A tracked robot carries a camera mast on a shelf outside the left wall of its hull. A cross member inside must keep that wall from flexing when the mast rolls. Heights are from the ground, widths from the hull's centre plane.

- The walls are 3 mm welded 5052 aluminium, with inner faces at 127 mm on each side.
- The shelf's front bracket meets the left wall in the member's plane, between 343 and 433 mm high.
- It brings a roll moment of about 42 Nm, either way.
- Above is a sloping plate that falls 19.8 degrees toward the front. Its underside is 489 mm high at the member's front face.
- Drive units slide through below, up to 258 mm high.
- Lamp and mast cables run through between 410 and 440 mm high, within 35 mm of the centre.
- The space is dry. We need 20 a year.

The member has to tie both walls and the sloping plate together while drives pass below it and cables pass through it. A flat 5052 plate, laser-cut, welds to the hull's own alloy and needs no folding.

It is 254 mm wide, to meet both walls. It runs from 300 mm high, which leaves 42 mm over the passing drives, up to 489 mm under the slope. The cable window is 90 mm wide and reaches from 345 to 450 mm, with 20 mm corner radii so that no sharp corner starts a crack.

The window leaves a 45 mm band below and a 39 mm band above, 147 mm apart between centres. The moment puts 42 / 0.147 = 286 N in each band. In the upper one that is 286 / (39 x 2) = 3.7 MPa. Carrying the moment to the far wall also takes a shear of 42 / 0.254 = 165 N, which bends the bands across the window. If the upper one took all of it, at half the window's width, that would add 165 x 45 / (2 x 39² / 6) = 14.6 MPa. Together that is 18 MPa, against a yield of about 65 MPa for 5052 softened by welding, so 2 mm sheet is ample.

The model, in CadQuery:

```python
"""Bulkhead."""

import math
import cadquery as cq

LIMITER_T = 2

HULL_X = 130
HULL_T = 3
INNER_X = HULL_X - HULL_T
FLOOR_Z, DECK_Z, COVER_T = 100, 500, 3
RIM_Z = DECK_Z - COVER_T - LIMITER_T
REAR_KINK = (45, 325)
FLOOR_LINE = [(REAR_KINK[0], FLOOR_Z), (915, FLOOR_Z), (960, 145), (960, 420), (752, RIM_Z)]
NOSE_Y = FLOOR_LINE[2][0]
NOSE_SLOPE = math.atan2(RIM_Z - FLOOR_LINE[3][1], NOSE_Y - FLOOR_LINE[4][0])
CONSOLE_Y = (606, 764)
GUSSET_T = 6
BULKHEAD_Y = CONSOLE_Y[1] - GUSSET_T
BULKHEAD_Z = 300
BULKHEAD_T = 2


def panel(width, ys):
    """A plate of the bulkhead's thickness, centred on x, between two heights."""
    return (
        cq.Workplane("XY", origin=(0, ys[0], 0))
        .box(width, ys[1] - ys[0], BULKHEAD_T, centered=(True, False, False))
    )


def make_bulkhead():
    """Takes the mast's roll from the shelf's front bracket to both walls and the sloping plate; the cables pass its window.
    Drawn lying down: x from the hull's centre plane, y the height from the ground, z forward from the rear face."""
    top = RIM_Z - (BULKHEAD_Y + BULKHEAD_T - FLOOR_LINE[4][0]) * math.tan(NOSE_SLOPE) - HULL_T / math.cos(NOSE_SLOPE)
    window = panel(2 * 45, (345, 450)).edges("|Z").fillet(20)
    return panel(2 * INNER_X, (BULKHEAD_Z, top)).cut(window)


result = make_bulkhead()
```
